- Seals a sliding 20 mm spool in an air valve, from either side; 48,000 a year.
- Datum: the groove's middle plane, on the spool axis.
- The groove's mouth is 1.1 mm wide, between diameters 20.4 and 21.8. Behind it the groove widens to 2.8 mm, up to a floor of diameter 24.2.
- The spool moves 7 mm each way. For part of that, a 12 mm neck lies under the seal, and air rushing past tries to pull it out. The land then returns on a 20 degree ramp.
- Up to 16 bar, -25 to 70 °C, mineral grease, dry air.
- Friction counts: six of these run on one spool.

A plain O-ring could be drawn out of the groove when the land leaves it. This ring has an oval section, 1 wide, with a wing on each side. The wings span 2.6 behind a mouth of 1.1, so the lips hold the seal in.

- Bore 19.8 and outside 24.3 give a section of 2.25 in 2.1 of room. That is 7% squeeze, enough for contact and light on friction. It is only 0.15 mm, so the section must be moulded to ±0.05: with ±0.08 on the floor's diameter, the squeeze then stays between 2 and 11%.
- The wings lie between 21.9 and 23.7, clear of both lip and floor, so only the rounded crests are squeezed.
- The section is symmetrical and seals equally from both sides.
- Corners at the wings have 0.2 radii, except the two where the outer crest rises from them, which are sharp.

NBR suits the grease and the temperatures. The ring is pressed in a two-plate mould parted at its middle plane, where the bore is smallest and the outside largest. Parted along a flank, one plate would lock both crests in. Flash therefore runs round both sealing crests: it is tumbled off cold, and what is left may stand at most 0.05 proud.

The part in FreeCAD (millimetres):

```python
"""Spool seal."""

import math

import FreeCAD as App
import Part
from FreeCAD import Vector

SEAL_ID, SEAL_OD, SEAL_W = 19.8, 24.3, 1
WING_ID, WING_OD, WING_SPAN = 21.9, 23.7, 2.6
GROOVE_R = 0.2


def arc_points(x, z, radius, start, end):
    """Start, middle and end of an arc in the XZ plane, angles in degrees."""
    return [
        Vector(x + radius * math.cos(a), 0, z + radius * math.sin(a))
        for a in map(math.radians, (start, (start + end) / 2, end))
    ]


end_r = SEAL_W / 2
inner_x = SEAL_ID / 2 + end_r
outer_x = SEAL_OD / 2 - end_r
wing_in = WING_ID / 2 + GROOVE_R
wing_out = WING_OD / 2 - GROOVE_R
wing_z = WING_SPAN / 2 - GROOVE_R
groove_x = WING_ID / 2 - GROOVE_R
groove_z = SEAL_W / 2 + GROOVE_R

# Half angle of the outer lip where it leaves the wings
lip = math.degrees(math.acos((WING_OD / 2 - outer_x) / end_r))

# Section arcs in order, joined by straight lines
arcs = [
    arc_points(inner_x, 0, end_r, 90, 270),
    arc_points(groove_x, -groove_z, GROOVE_R, 90, 0),
    arc_points(wing_in, -wing_z, GROOVE_R, 180, 270),
    arc_points(wing_out, -wing_z, GROOVE_R, 270, 360),
    arc_points(outer_x, 0, end_r, -lip, lip),
    arc_points(wing_out, wing_z, GROOVE_R, 0, 90),
    arc_points(wing_in, wing_z, GROOVE_R, 90, 180),
    arc_points(groove_x, groove_z, GROOVE_R, 0, -90),
]

edges = []
for arc, following in zip(arcs, arcs[1:] + arcs[:1]):
    edges.append(Part.Arc(*arc).toShape())
    edges.append(Part.LineSegment(arc[2], following[0]).toShape())

section = Part.Face(Part.Wire(edges))
seal = section.revolve(Vector(0, 0, 0), Vector(0, 0, 1), 360)

result = seal
Part.show(result)
```
